- Closes the service opening under a benchtop instrument and carries its main circuit board, which comes out with it.
- Datum: centre of the opening, x across, y to the rear. The opening is 94 x 85 mm in a 1.5 mm steel floor.
- Floor: M4 nuts at x ±54, y -37 and +35. The hatch lies against the floor's underside, 5 mm above the bench; the M4 heads are 2.2 mm high.
- Board: 90 x 76 mm, centred at (0, 10.8), on four bought M3 standoffs with 4.2 mm shanks, at x ±40.5, y -22.7 and +38.8. It reaches 6.3 mm behind the opening, and its D-sub socket runs through the rear panel, where two jack posts hold it. With these and the M4 screws out, the hatch slides 14 mm forward before it comes down.
- The board warms up and needs air from below.
- Indoors, 4 to 40 °C, with occasional damp.
- 1,500 a year.

The hatch has to close the opening, hold the board's sockets in line with their holes in the rear panel and stay off the bench. A flat plate does all of that, so it is one laser-cut blank of 1.5 mm galvanised steel with no bends. With the 2.2 mm screw heads it takes 3.7 of the 5 mm below the floor.

The plate laps the opening by 2.5 mm all round. The nuts lie further out, so two 11 mm wide strips run across and end in round ears, which leave 3.25 mm of metal round each 4.5 mm hole. That is lighter than widening the whole plate.

The standoffs clinch into 4.2 mm holes, so the board adds no screw heads below. Seven slots of 40 x 3 mm under the board give about 8 cm² for air, and are too narrow for a finger. The laser cuts them in the same pass as the outline.

CAD program (CadQuery, mm):

```python
"""Board hatch, as it lies in the instrument: z is up from the bench, and the opening's centre is at x -58, y 157."""

import cadquery as cq

RIM_Z = 5
PORT_X = -58
CHASSIS_T = 1.5
CHASSIS_REAR = 207.8
HATCH_AT, HATCH_OPENING, HATCH_LAP, HATCH_EAR_D = (PORT_X, 157), (94, 85), 2.5, 11
HATCH_SCREW_SPAN = 108
HATCH_SCREW_YS = (120, 192)
VENT_AT, VENT_L, VENT_W, VENT_PITCH, VENT_COUNT = (PORT_X, 166), 40, 3, 8, 7
CLEARANCE = {2.2: 2.5, 3: 3.4, 3.9: 4.3, 4: 4.5, 5: 5.5}
BOARD_AT = (PORT_X, CHASSIS_REAR - 40)
STANDOFF_D = 4.2
HATCH_Z = RIM_Z - CHASSIS_T
BOARD_HOLES = [(x, y) for x in (-40.5, 40.5) for y in (-33.5, 28)]
HATCH_SCREWS = [(PORT_X + way * HATCH_SCREW_SPAN / 2, y) for way in (-1, 1) for y in HATCH_SCREW_YS]


def hatch():
    """The hatch carries the main board, which comes out with it from below."""
    ears = (
        cq.Workplane("XY", origin=(0, 0, HATCH_Z))
        .pushPoints([(PORT_X, y) for y in HATCH_SCREW_YS])
        .slot2D(HATCH_SCREW_SPAN + HATCH_EAR_D, HATCH_EAR_D)
        .extrude(CHASSIS_T)
    )
    return (
        cq.Workplane("XY", origin=(0, 0, HATCH_Z))
        .center(*HATCH_AT)
        .rect(*(size + 2 * HATCH_LAP for size in HATCH_OPENING))
        .extrude(CHASSIS_T)
        .edges("|Z")
        .fillet(CHASSIS_T)
        .union(ears)
        .faces(">Z")
        .workplane(origin=(0, 0, 0))
        .pushPoints(HATCH_SCREWS)
        .hole(CLEARANCE[4])
        .faces(">Z")
        .workplane(origin=(0, 0, 0))
        .center(*BOARD_AT)
        .pushPoints(BOARD_HOLES)
        .hole(STANDOFF_D)
        .faces(">Z")
        .workplane(origin=(0, 0, 0))
        .center(*VENT_AT)
        .rarray(VENT_PITCH, 1, VENT_COUNT, 1)
        .slot2D(VENT_L, VENT_W, 90)
        .cutThruAll()
    )


result = hatch()
```
